The moving jaw of a pair of crimping pliers is made of two hardened steel plates, each 2.8 mm thick, lying face to face. Two of these pieces, 100,000 a year, hold the plates together for good through 4 mm holes. The crimp force is shared evenly by the plates and passes through their pivot pins, so the joint only keeps them closed and in line. Other moving plates come no nearer than 7 mm to the hole's axis. The tool is used in dry workshops and on site.

A permanent joint with little load calls for a plain rivet. It is cold-headed from soft C10C steel, so the second head can be formed cold at assembly against plates that are already hard. The 4 mm shank fills the holes over the 5.6 mm stack and so keeps the plates in line.

Both set heads are low domes, 5.5 mm across and 1.2 mm high. They overlap the hole by 0.75 mm all round, which is enough to hold plates that little forces apart, and at a radius of 2.75 mm they stay well inside the 7 mm left free. The rivet is blackened against rust.

The model, in FreeCAD:

```python
"""Jaw rivet."""

import math

import FreeCAD as App
import Part
from FreeCAD import Vector

PLATE = 2.8  # cold-rolled strip, within 0.06
RIVET = 4
RIVET_HEAD, RIVET_DOME = 5.5, 1.2
shank = [(RIVET / 2, 0), (RIVET / 2, PLATE), (RIVET_HEAD / 2, PLATE)]
dome = RIVET_DOME

z = shank[-1][1]
radius = ((RIVET_HEAD / 2) ** 2 + dome**2) / (2 * dome)
half_angle = math.asin(RIVET_HEAD / 2 / radius) / 2
dome_mid = (
    radius * math.sin(half_angle),
    z + dome - radius * (1 - math.cos(half_angle)),
)

origin = Vector(0, 0, 0)
top = Vector(0, 0, z + dome)
points = [Vector(px, 0, pz) for px, pz in shank]
outline = Part.makePolygon([top, origin] + points)
arc = Part.Arc(points[-1], Vector(dome_mid[0], 0, dome_mid[1]), top).toShape()
profile = Part.Face(Part.Wire(outline.Edges + [arc]))

half = profile.revolve(origin, Vector(0, 0, 1), 360)
rivet = half.fuse(half.mirror(origin, Vector(0, 0, 1)))

result = rivet
Part.show(result)
```
